Datum for all sizes: the ring's heel, the end that goes on first.
- Job: close a slotted copper cone onto a cable conductor, and carry the sliding contact strip of the plug.
- Cone: 45.6 mm across at the heel when home, 0.095 smaller for each mm toward the tip. A hand press drives the ring on with 35 kN; friction is about 0.15.
- Contact strip: 12.5 wide, wrapped round the ring. Its louvres work in a gap of 1.5 between their seat and the cup. Two flat rings over its edges stand 1.15 above the seat.
- Socket cup: 55 bore; the plug may arrive slightly off axis.
- Room along the cone: up to 44 from the heel.
- 1,250 A continuous, 50 kA for 1 s, with repeated plugging. 10,000 a year.

The ring is both a wedge and a conductor. 35 kN on this taper gives 35/(0.0475 + 0.15) = 177 kN of radial force. Over a length of 35 mm that is 37 MPa on the bore. Under the strip's groove the wall is only 3.7 mm, so the hoop stress there is 37 × 22/3.7 ≈ 220 MPa. Plain copper has little left at that level; CuCr1Zr holds it and still conducts well.

The seat follows from the cup: 55 − 2 × 1.5 = 52 across. The groove is 12.7 wide, so its walls keep the strip from sliding. The outside is 54.8, which guides the ring in the cup with 0.1 a side and shelters the flat rings. A 4.5 mm nose radius finds the cup when the plug arrives off axis.

The bore is 0.08 under the cone, for a tight seat. Taper, outside and groove are turned in one chucking, so the louvres press evenly. Silver plating keeps the contact resistance low.

The part in OpenSCAD (millimetres):

```openscad
// Contact ring.

$fn = 180;

COLLET_H = 80;
COLLET_D = 48;
COLLET_TIP_D = 40.4;
RING_D = 54.8;
RING_H = 35;
RING_NOSE_R = 4.5;
RING_HEEL_R = 1;
RING_SEAT = 25;  // above the clamping cone's thick end
RING_TIGHT = 0.08;  // interference on the taper
GROOVE_W = 12.7;
GROOVE_Z = 17;
GROOVE_D = 52;
EDGE = 0.3;  // edge break on turned pieces

// The clamping cone's diameter at z above its thick end.
function taper_d(z) = COLLET_D + (COLLET_TIP_D - COLLET_D) * z / COLLET_H;

// The contact ring's bore at z above its heel.
function ring_bore(z) = taper_d(RING_SEAT + z) - RING_TIGHT;

// Points of a quarter circle, counterclockwise from the angle start.
function quarter(centre, r, start, steps = 24) =
    [for (i = [0 : steps])
        let (a = start + 90 * i / steps)
        centre + r * [cos(a), sin(a)]];

module section() {
    foot = [ring_bore(0) / 2, 0];
    top = [ring_bore(RING_H) / 2, RING_H];
    along_bore = (top - foot) / norm(top - foot);

    difference() {
        polygon(concat(
            [foot + EDGE * along_bore, foot + [EDGE, 0]],
            quarter([RING_D / 2 - RING_HEEL_R, RING_HEEL_R], RING_HEEL_R, -90),
            quarter([RING_D / 2 - RING_NOSE_R, RING_H - RING_NOSE_R], RING_NOSE_R, 0),
            [top + [EDGE, 0], top - EDGE * along_bore]
        ));
        translate([RING_D / 2, GROOVE_Z])
            square([RING_D - GROOVE_D, GROOVE_W], center = true);
    }
}

rotate_extrude()
    section();
```
